In a robot joint's first gear stage, this carrier collects 9.3 N m peak from three planets and passes it to the next stage's sun, at up to 294 rpm. From its front face rearward, it runs in one 30 × 37 × 4 steel bearing from 0 to 4 mm. The planets, 14.95 mm across and 7 wide with 0.2 mm washers on both sides, turn on 3 × 12 pins 9.6 mm off the axis. The pins end flush with the rear of a 2 mm keeper plate that starts at 12 mm and has three M2 screws on a 23 mm circle, midway between pins. The sun to be driven enters from the front with a 13-tooth spline of module 0.7, 10 mm over its tips and 4.3 long. A ring gear of 32.8 mm bore surrounds the planets. Temperatures run from −20 to 80 °C; 1,500 a year are needed.

The load is modest, 9.3 / (3 × 0.0096) = 320 N a pin, so 7075 aluminium is enough and saves mass. It is turned; pockets and holes are milled in one holding, then the spline is broached through the 4.5 mm plate. Its teeth see about 60 MPa if all 13 share the load. The journal is 29.98 mm, leaving 0.02 mm for retaining compound. From 20 to −20 °C aluminium of this size shrinks some 0.014 mm more than the steel ring, so a light press would come loose. Behind the journal the carrier widens to 31.5 mm, which forms the bearing's shoulder and still passes inside the ring gear. Pockets of 8 mm radius clear the planets by 0.5 mm. The pin seats are 2.98 mm, 2.5 deep, with flat floors and vents. They are trued before reaming to a 0.015 mm zone, because the keeper grips the same pins.

CAD program (CadQuery, mm):

```python
"""Input carrier."""

from math import acos, cos, degrees, floor, pi, radians, sin, tan
import cadquery as cq

EDGE = 0.3  # lead-in and edge chamfer
PRESS = 0.02  # interference of h6 pins
SLIP = 0.04  # play of the bonded spline
CARRIER_PLAY = 0.02  # bond line of the input carrier in its bearing
PITCH = {2: 0.4, 2.5: 0.45, 3: 0.5, 4: 0.7}  # ISO metric coarse
MOUTH = 0.2  # countersink at tapped and reamed holes
DRILL_POINT = 118
SEAT_RUN_OUT = 0.5  # a reamer stops so far over a flat floor; the pin's chamfer enters the step


class Bearing:
    def __init__(self, bore, outside, width):
        self.bore = bore
        self.outside = outside
        self.width = width


CARRIER_BEARING = Bearing(30, 37, 4)  # 6706-ZZ; C3, for its aluminium carrier
INPUT_NEEDLES = Bearing(3, 5, 7)  # K3x5x7
SHIM_T = 0.2  # DIN 988 thrust washers
PLANET_FLOAT = 0.1


class Gear:
    def __init__(self, module, teeth, shift, tip_d, thinning):
        self.module = module
        self.teeth = teeth
        self.shift = shift
        self.tip_d = tip_d
        self.thinning = thinning  # off each tooth


PRESSURE_ANGLE = 20
OUTPUT_THINNING, INPUT_THINNING = 0.016, 0.02  # for the gears' backlash
PLANETS = 3
OUTPUT_SUN = Gear(0.7, 13, 0.5, 11.1, OUTPUT_THINNING)  # the next stage's sun, whose teeth run on into the spline
INPUT_SUN = Gear(0.4, 12, 0.3, 5.8, INPUT_THINNING)
INPUT_PLANET = Gear(0.4, 36, -0.3, 14.95, INPUT_THINNING)
POST_ANGLE = 180 / PLANETS
SPLINE_D = 10
SPLINE_BORE = 8.6
INPUT_PIN_R = INPUT_SUN.module * (INPUT_SUN.teeth + INPUT_PLANET.teeth) / 2
INPUT_PIN_L, INPUT_PLATE_L, INPUT_VENT_D = 12, 4.5, 1.6
INPUT_POST_L = INPUT_NEEDLES.width + 2 * SHIM_T + PLANET_FLOAT
INPUT_POST_D, INPUT_POST_BORE, INPUT_POCKET_R = 31.5, 16, 8
KEEPER_L = 2
KEEPER_SCREW = 2
KEEPER_SCREW_R = 11.5
KEEPER_TAP_DEPTH = 5


def polar(r, angle):
    return r * cos(radians(angle)), r * sin(radians(angle))


def spaced(count, first=0):
    return [first + k * 360 / count for k in range(count)]


def half_section(outside, inside):
    """The (radius, z) points round a turned shape, with its chamfers cut."""
    corners = outside + inside[::-1]
    points = []
    for k, (d, z, *chamfer_size) in enumerate(corners):
        here = cq.Vector(d / 2, z)
        for d2, z2, *_ in (corners[k - 1], corners[(k + 1) % len(corners)]) if chamfer_size else ():
            points.append((here + (cq.Vector(d2 / 2, z2) - here).normalized() * chamfer_size[0]).toTuple()[:2])
        if not chamfer_size:
            points.append((d / 2, z))
    return points


def turned(outside, inside):
    return cq.Workplane("XZ").polyline(half_section(outside, inside)).close().revolve(360, (0, 0, 0), (0, 1, 0))


def tap_drill(thread, depth):
    """Diameter and full-size depth of the hole under a blind thread."""
    return thread - PITCH[thread], depth + 2 * PITCH[thread]


def drill_tip(d):
    return d / 2 / tan(radians(DRILL_POINT / 2))


def bored(d, depth, core=None):
    """The room of a countersunk hole from z = 0 toward +z; core is the drilled hole that goes on under it."""
    corners = [(d + 2 * MOUTH, 0), (d, MOUTH), (d, depth)]
    end = depth
    if core:
        corners += [(core[0], depth), core]
        end = core[1] + drill_tip(core[0])
    return turned(corners, [(0, 0), (0, end)])


def seat_drill(d):
    return floor(10 * d - 0.5) / 10


def pin_seat(d, depth):
    """The room of a reamed hole with a flat floor, on which a pin stops."""
    return bored(d, depth - SEAT_RUN_OUT).union(cq.Workplane("XY").circle(seat_drill(d) / 2).extrude(depth))


def tapped(thread, depth):
    return bored(thread, depth, tap_drill(thread, depth))


def cut_from_rear(body, hole, radius, angles, z):
    hole = hole.rotate((0, 0, 0), (1, 0, 0), 180)
    for a in angles:
        body = body.cut(hole.translate((*polar(radius, a), z)))
    return body


def tooth_form(gear, inner_d, outer_d, thinning, steps=4):
    """One involute flank as (radius, angle off the tooth's middle); root and crest are rounded beyond its ends."""
    alpha = radians(PRESSURE_ANGLE)
    base = gear.module * gear.teeth / 2 * cos(alpha)
    half = (pi / 2 + 2 * gear.shift * tan(alpha) - thinning / gear.module) / gear.teeth + tan(alpha) - alpha
    first, last = max(base, inner_d / 2 + 0.2 * gear.module), outer_d / 2 - 0.2 * gear.module
    radii = [first + (last - first) * (k / steps) ** 1.5 for k in range(steps + 1)]
    return [(r, degrees(half - tan(acos(base / r)) + acos(base / r))) for r in radii]


def toothed(gear, inner_d, outer_d, thinning):
    """A toothed outline with one tooth on +x."""
    flank = tooth_form(gear, inner_d, outer_d, thinning)
    (low, wide), (high, narrow), step = flank[0], flank[-1], 360 / gear.teeth
    outline = cq.Workplane("XY").moveTo(*polar(low, -wide))
    for a in spaced(gear.teeth):
        outline = (
            outline.spline([polar(r, a - off) for r, off in flank[1:]], includeCurrent=True)
            .threePointArc(polar(outer_d / 2, a), polar(high, a + narrow))
            .spline([polar(r, a + off) for r, off in flank[-2::-1]], includeCurrent=True)
            .threePointArc(polar(inner_d / 2, a + step / 2), polar(low, a + step - wide))
        )
    return outline.close()


SPLINE_TEETH = OUTPUT_SUN, SPLINE_BORE - OUTPUT_SUN.module / 2, SPLINE_D + OUTPUT_SUN.module / 2, OUTPUT_SUN.thinning - SLIP
PLANET_ANGLES, POST_ANGLES = spaced(PLANETS), spaced(PLANETS, POST_ANGLE)
INPUT_PIN_HOLE = INPUT_NEEDLES.bore - PRESS
INPUT_CARRIER_L = INPUT_PLATE_L + INPUT_POST_L
INPUT_PIN_DEPTH = INPUT_PIN_L - INPUT_POST_L - KEEPER_L
INPUT_CARRIER = (
    [(CARRIER_BEARING.bore - CARRIER_PLAY, 0, EDGE), (CARRIER_BEARING.bore - CARRIER_PLAY, CARRIER_BEARING.width),
     (INPUT_POST_D, CARRIER_BEARING.width), (INPUT_POST_D, INPUT_CARRIER_L, EDGE)],
    [(SPLINE_BORE, 0, EDGE), (SPLINE_BORE, INPUT_PLATE_L), (INPUT_POST_BORE, INPUT_PLATE_L), (INPUT_POST_BORE, INPUT_CARRIER_L, EDGE)],
)

pockets = (
    cq.Workplane("XY", origin=(0, 0, INPUT_PLATE_L))
    .polarArray(INPUT_PIN_R, 0, 360, PLANETS)
    .circle(INPUT_POCKET_R)
    .extrude(INPUT_POST_L)
)
vents = (
    cq.Workplane("XY")
    .polarArray(INPUT_PIN_R, 0, 360, PLANETS)
    .circle(INPUT_VENT_D / 2)
    .extrude(INPUT_PLATE_L)
)

carrier = turned(*INPUT_CARRIER).cut(pockets).cut(toothed(*SPLINE_TEETH).extrude(INPUT_PLATE_L))
carrier = cut_from_rear(carrier, pin_seat(INPUT_PIN_HOLE, INPUT_PIN_DEPTH), INPUT_PIN_R, PLANET_ANGLES, INPUT_PLATE_L)
carrier = carrier.cut(vents)
carrier = cut_from_rear(carrier, tapped(KEEPER_SCREW, KEEPER_TAP_DEPTH), KEEPER_SCREW_R, POST_ANGLES, INPUT_CARRIER_L)

result = carrier
```
